Students' hands reach for the top of this drone, where its electronics sit, and someone will lean there with 50 N. Design the lid over them.

It rests on three posts with M3 threads. With the front post as datum, the others are 38.6 mm behind it and 24 mm to either side. The flight controller, 52 wide and 37 mm long, is centred 21.6 mm behind the datum. Its corners are cut away: from 11 to 14 mm before and behind its centre it narrows to 38 mm, and it keeps that width to its ends. The receiver, 34 wide and 19 mm long, is centred 54.3 mm behind. Both lie below the posts' tops and must be covered. No post can stand behind the receiver.

Radio signals must pass. The lid comes off for servicing. We build 100 aircraft a year.

The receiver lies well behind the rear posts, so the lid has to overhang. It reaches 85 mm behind the front post, 47 mm beyond the rear pair and about 20 mm past the receiver. That overhang sets the thickness.

With 50 N at the tip, 4 mm polycarbonate sees about 17 MPa and sags 5 to 6 mm. In 2.5 mm sheet it would be 45 MPa and more than 20 mm. Aluminium would be stiffer but would screen the receiver.

The lid is routed flat, 57 mm wide over the flight controller and 41 mm over the receiver, so it covers both. The three holes are plain 3.2 mm. Inside corners have a 2 mm radius for the cutter, and outside corners are just broken at 0.5 mm.

The model, in build123d:

```python
"""Cover. x is to the right, y forward, z up; the origin lies on the underside, 21.6 mm behind the front post."""

from build123d import *

SHELF = 4  # thickness; the cover overhangs its posts and bears a hand's 50 N there
OUTER_CORNER, INNER_CORNER = 0.5, 2  # corners of the routed plates
M3_HOLE = 3.2
COVER_POSTS = [(0, 21.6), (-24, -17), (24, -17)]
COVER_OUTLINE = [(7.3, 26.3), (10, 21.7), (21.3, 21.7), (28.4, 9.7), (28.4, -21.3), (20.3, -25.8), (20.3, -55.5),
                 (15.3, -63.8), (8.3, -63.8), (6, -59.7)]


def rounded_outline(corners):
    """A closed outline through corners (x, y, radius)."""
    with BuildSketch() as sketch:
        Polygon(*[c[:2] for c in corners], align=None)
        for x, y, radius in corners:
            fillet(sketch.vertices().sort_by_distance((x, y, 0))[0], radius)
    return sketch.sketch


def symmetric_outline(half):
    """A plate's outline from its right half, with the corners rounded for the router."""
    points = [(-x, y) for x, y in half] + half[::-1]
    corners = []
    for a, b, c in zip(points[-1:] + points[:-1], points, points[1:] + points[:1]):
        outer = (b[0] - a[0]) * (c[1] - b[1]) > (b[1] - a[1]) * (c[0] - b[0])
        corners.append((*b, OUTER_CORNER if outer else INNER_CORNER))
    return rounded_outline(corners)


with BuildPart() as part:
    extrude(symmetric_outline(COVER_OUTLINE), SHELF, dir=(0, 0, 1))
    with Locations(*COVER_POSTS):
        Hole(M3_HOLE / 2)

result = part.part
```
